We need the blade for the anticlockwise rotors, as seen from above, of a crop-spraying drone: two to a rotor, 1,600 a year plus spares, because crews break them. The rotor is 36 inches across with 19 inches of pitch, and gives 274 N at 3,973 rpm. Each blade folds on an upright 8 mm bolt, 35 mm from the rotor's axis, between two 32 mm washers that leave 7 mm for its root, and a motor controller lies 25 mm below the middle of the root, from 83 to 165 mm out. It works in heat, damp and pesticide mist.

Blades are consumables here, so they should be cheap and alike: moulded in glass-filled nylon, PA6-GF30, ready in one shot.

A 0.12 kg blade centred 0.19 m out pulls 0.12 × 0.19 × 416² = 4 kN. The root is a 32 mm disc, 7 mm thick, with a 14 mm hole where a metal bush is moulded in, since nylon alone would wear on the bolt. The 126 mm² beside the hole sees 32 MPa.

The tip is 422 mm from the bolt, which makes 914 mm across. At 350 mm radius the angle is 12°, so a turn advances 2π × 350 × tan 12° = 467 mm, close to 19 inches. The angle peaks at 21° and falls to 9° at the tip. The widest chord is 78 mm, or 73 mm seen from above, and its low edge still clears the controller by 8 mm. The blade is solid, about 6 mm thick over its inner half for stiffness in torsion, and 2 mm at the tip.

CAD program (build123d, mm):

```python
"""CCW blade. Origin on its bolt, 35 mm out from the rotor's axis, at the middle of the root; x runs out to the tip, z up."""

import math
from build123d import *

ROOT_R = 16
ROOT_T = 7
BLADE_BUSH = 14  # moulded into the root, which pulls 4 kN at full speed
BLADE_ROWS = [(6, 12.5, -12.5, 1, 5.8), (17, 16, -15.5, 1, 5.8), (30, 20.5, -20.5, 5, 5.8), (45, 25, -26, 13, 5.8), (65, 29.5, -31.5, 19, 6), (90, 33, -36, 21, 6),
              (115, 34, -39, 21, 6), (145, 32, -37, 20, 6), (175, 28, -32, 19, 6), (215, 24, -26.5, 17, 5.7), (265, 20.5, -22, 14, 5.1),
              (315, 18, -19, 12, 4.2), (365, 15, -17, 11, 3.2), (395, 12.5, -15, 10, 2.5), (422, 8.5, -12, 9, 2)]
BLADE_CAMBER = 0.03
BLADE_EDGE = 0.9
BLADE_NECK = (17, 65)  # here its full section, at 26 MPa in loaded hover and 44 at full thrust, runs into the aerofoil
DOWN = (0, 0, -1)


def cone(x, y, z0, z1, d, angle=1):
    """A boss or core pin, d across at z0, narrowing toward z1."""
    return Solid.make_cone(d / 2, d / 2 - abs(z1 - z0) * math.tan(math.radians(angle)), abs(z1 - z0), Plane((x, y, z0), z_dir=(0, 0, z1 - z0)))


def drill(points, way, d, depth):
    add([Solid.make_cylinder(d / 2, depth, Plane(p, z_dir=way)) for p in points], mode=Mode.SUBTRACT)


def blade_line(row, u):
    """The point of the camber line at u (0 the leading edge, 1 the trailing edge), and half the thickness there."""
    x, lead, trail, pitch, thick = row
    foil = min(max(x - BLADE_NECK[0], 0) / (BLADE_NECK[1] - BLADE_NECK[0]), 1)
    y = lead + (trail - lead) * u
    camber = min(pitch / 9, 1) * BLADE_CAMBER * (lead - trail) * 4 * (u * (1 - u) - 0.17)
    t = min(max(u, 0), 1)
    wing, neck = 2.6 * math.sqrt(t) * (1 - t), math.sqrt(1 - (2 * t - 1) ** 6)
    return Vector(x, y, y * math.tan(math.radians(pitch)) + camber), (thick - BLADE_EDGE / 2) * (foil * wing + (1 - foil) * neck) / 2 + BLADE_EDGE / 2 * math.sqrt(t)


spin = 1

stations = [(1 - math.cos(math.pi * k / 9)) / 2 for k in range(10)]
with BuildPart() as blade:
    sections = []
    for row in BLADE_ROWS:
        line = [blade_line(row, u) for u in stations]
        points = [p + (0, 0, h) for p, h in reversed(line)] + [p - (0, 0, h) for p, h in line[1:]]
        sections.append(Wire([Edge.make_spline(points, parameters=list(range(len(points)))), Edge.make_line(points[-1], points[0])]))
    add(Solid.make_loft(sections))
    add([cone(0, 0, 0, way * ROOT_T / 2, 2 * ROOT_R) for way in (-1, 1)])
    drill([(0, 0, ROOT_T / 2)], DOWN, BLADE_BUSH, ROOT_T)

result = blade.part if spin > 0 else mirror(blade.part, Plane.XZ)
```
